Along both edges of a serving robot's trays runs a blue light bar, and this part turns its row of twelve LEDs into one glowing line. The LEDs sit on a board 156 x 6 mm and 1 mm thick, taped with 0.6 mm of foam to a flat plated carrier; the carrier's front face is the datum, and the part stands on it round the board. Bright end pieces stand 162.4 mm apart and reach 8.3 mm forward; the opening in the tray's edge is at least 9.6 mm high. The lit face should stand a little proud of the end pieces, at most 10 mm from the datum. Trays and hands knock it and it is wiped daily. Eight bars a robot make 12,000 a year.

A knock at a tray's edge would chip a brittle lens, so I choose light-diffusing polycarbonate, moulded as a shallow open box. It measures 162 x 9 mm, which leaves 0.2 mm at each end and at least 0.3 mm above and below.

The wall is 1.2 mm all round. That leaves 6.6 mm inside for the 6 mm board, and a narrow rim for the adhesive. At 9.5 mm deep the face stands 1.2 mm ahead of the end pieces. Its edges are rounded by 1 mm, so a cloth doesn't catch, and the sides have 1 degree of draft.

Depth also helps the light. From board to inner face there are 8.3 − 1.6 = 6.7 mm, while the LEDs lie about 13 mm apart. That is short for a perfectly even line, and the limit on depth allows little more. Whether faint dots show has to be judged on a lit sample.

CAD program (CadQuery, mm):

```python
"""Bar diffuser."""

import math
import cadquery as cq

DRAFT = 1
BAR_LENGTH = 162
BAR_HEIGHT = 9
BAR_DEPTH = 11
CARRIER_T = 1.5
BAR_DIFFUSER = (BAR_LENGTH, BAR_HEIGHT, BAR_DEPTH - CARRIER_T, 1.5)


def tan(a):
    return math.tan(math.radians(a))


def oblong(width, height, radius):
    return cq.Sketch().rect(width, height).vertices().fillet(radius)


def drafted(width, height, radius, z, depth, angle=DRAFT):
    """A prism on a rounded oblong that narrows by the angle away from its plane."""
    by = depth * tan(angle)
    top = oblong(width - 2 * by, height - 2 * by, radius - by)
    return (
        cq.Workplane("XY", origin=(0, 0, z))
        .placeSketch(oblong(width, height, radius), top.moved(cq.Location(cq.Vector(0, 0, depth))))
        .loft(ruled=True)
    )


def diffuser_body(length, height, depth, radius, inset=0.0):
    return drafted(length - 2 * inset, height - 2 * inset, max(radius - inset, 0.6), -inset, depth)


diffuser = (
    diffuser_body(*BAR_DIFFUSER)
    .faces(">Z").edges().fillet(1)
    .cut(diffuser_body(*BAR_DIFFUSER, 1.2))
)

result = diffuser
```
